Seal the joint between a robot's base and the steel plate that carries its connectors. Dust must stay out of the circuit board and battery behind.

The base has a milled face with an opening of 132 × 112 mm, corners 8 mm. The plate is 4 mm thick, 156 × 138 mm with 12 mm corners. Both are centred on the datum, with x along the longer side. Six M4 screws clamp them, at x = -60, 0 and 60, y = ±62. Along the two short sides there is no screw for 124 mm. Connectors behind the plate need the whole opening free. The hall is dry, with some oil on hands and tools. The plate is taken off to change the battery and must seal again. One per arm, 1,500 arms a year.

Both faces are flat, so a sheet gasket is enough; a cord in a groove would need milling in the base. NBR stands the oil and springs back after the plate has been off.

I take 1 mm sheet and reckon with 0.8 mm when clamped. With the six screws alone that squeeze would not be safe along the short sides, where the 4 mm plate has no screw for 124 mm. The rubber would bow the plate outward there, and pushes less the more it lifts. A plate held down at both ends of a span L loses touch in the middle once the strip under it is stiffer than 4EI(π / L)⁴. Even if half the plate's width carries the push (I = 78 × 4³ / 12 = 416 mm⁴), that is 4 × 210,000 × 416 × (π / 124)⁴ = 144 N per mm of squeeze on each mm of length, which a strip 12 mm wide and 1 mm thick reaches at 12 MPa. NBR of 60 Shore A has about 4 MPa where it can spread freely, but so thin a strip, gripped on both faces, is easily three times as stiff.

So with six screws dust might get in at the middle of both short sides. The gasket therefore has two more holes, at x = ±72, y = 0, for two more M4 screws. I ask the plate's designer for 4.5 mm holes there, and the base's designer for M4 threads like the other six; the seal depends on both. That halves the span and raises the limit sixteenfold, to 192 MPa, which the strip does not reach.

The outline is the plate's own, 156 × 138 mm, and the window is the opening's, 132 × 112 mm. The frame is then 12 to 13 mm wide and nothing hangs into the opening. Eight 4.5 mm holes let the screws hold it in place during assembly, and each keeps 3.75 mm of rubber toward the window. A steel-rule die cuts outline, window and holes in one stroke.

CAD program (FreeCAD, mm):

```python
"""Connector gasket."""

import FreeCAD as App
import Part
from FreeCAD import Vector

CLEAR = {2: 2.4, 2.5: 2.9, 3: 3.4, 4: 4.5, 5: 5.5, 6: 6.6, 10: 11}
GASKET_SHEET = 1
PANEL = (156, 138, 12)
PANEL_MOUTH = (132, 112, 8)
PANEL_SCREWS = [*[(x, y) for x in (-60, 0, 60) for y in (-62, 62)], (72, 0), (-72, 0)]  # the last two hold the plate down along its short sides


def rounded_plate(size, thick):
    """A plate centred on z, standing on XY, with its upright edges rounded."""
    length, width, radius = size
    plate = Part.makeBox(length, width, thick, Vector(-length / 2, -width / 2, 0))
    upright = [e for e in plate.Edges if abs(e.CenterOfMass.z - thick / 2) < 1e-6]
    return plate.makeFillet(radius, upright)


thick = GASKET_SHEET
hole = CLEAR[4]

cuts = [Part.makeCylinder(hole / 2, thick, Vector(x, y, 0)) for x, y in PANEL_SCREWS]
cuts.append(rounded_plate(PANEL_MOUTH, thick))

result = rounded_plate(PANEL, thick).cut(cuts)
Part.show(result)
```
